- Carries an upright air tank on a concrete floor: 30 kN when full of test water.
- Datum: floor, on the tank's axis. The tank's lower head is a dome of 958.5 mm outside radius out to 429 mm from the axis; its lowest point is 275.4 mm up. The skirt meets it from below.
- Four anchor clips, 89 mm wide and 102 mm high, are welded outside at 0, 90, 180 and 270 degrees. They reach 102 mm outward and must stay within the tank's 533 mm radius.
- A drain pipe, 26.7 mm in diameter, leaves level, 100.6 mm up, at 45 degrees. Some sites will want it on another side.
- Indoors, damp floor. 500 a year.

A plain cylinder of 762 mm outside diameter meets the dome at 375 mm from the axis, on its even crown. The clips then end at 483 mm, inside the tank's outline. That diameter fixes the height at 351.7 mm.

Strength is no issue: 30 kN over the 12,170 mm² left between the holes is 2.5 MPa. So it is mild steel S235, 6.35 mm thick, stout enough for fillet welds to the dome and clips.

Four holes, 114.3 mm in the flat, stand 90 mm up, midway between the clips. The drain can leave by any of them with 33 mm clear round the pipe, and the space under the tank stays aired.

Holes and outline are laser cut in flat plate, which is then rolled and welded. The seam is at 112 degrees, about 100 mm from the nearest clip and 95 mm from the nearest hole.

CAD program (CadQuery, mm):

```python
"""Skirt."""

from math import hypot, sqrt, tan
import cadquery as cq

IN = 25.4
TANK_R = 21 * IN
SEAM_Z = 23 * IN
WALL = 7.94  # 5/16 in plate
HEAD_FLANGE = 1.5 * IN
SKIRT_R = 15 * IN
SKIRT_T = 6.35
ACCESS_D, ACCESS_Z, ACCESS_BEARING = 4.5 * IN, 90, 45


def crown_radius(a, b):
    """Large radius of the oval that stands for an ellipse."""
    c = hypot(a, b)
    return c * (c + a - b) / (2 * b)


BORE_R = TANK_R - WALL
DISH = BORE_R / 2  # 2:1 head
CROWN_R = crown_radius(BORE_R, DISH)
CROWN_Z = CROWN_R - DISH - HEAD_FLANGE  # the crown's centre, from the head's rim
SKIRT_H = SEAM_Z + CROWN_Z - sqrt((CROWN_R + WALL) ** 2 - (SKIRT_R - SKIRT_T) ** 2)

skirt = cq.Workplane("XY").circle(SKIRT_R).circle(SKIRT_R - SKIRT_T).extrude(SKIRT_H)

spread = tan(ACCESS_D / (2 * SKIRT_R - SKIRT_T))  # round in the flat, the holes fan out as it is rolled
inner_r, outer_r = SKIRT_R - 3 * SKIRT_T, SKIRT_R + SKIRT_T
access = (
    cq.Workplane("XZ", origin=(0, -inner_r, ACCESS_Z))
    .ellipse(ACCESS_D / 2, inner_r * spread, rotation_angle=90)
    .workplane(offset=outer_r - inner_r)
    .ellipse(ACCESS_D / 2, outer_r * spread, rotation_angle=90)
    .loft(combine=False)
)
for bearing in range(ACCESS_BEARING, 360, 90):
    skirt = skirt.cut(access.rotate((0, 0, 0), (0, 0, 1), bearing + 90))

result = skirt
```
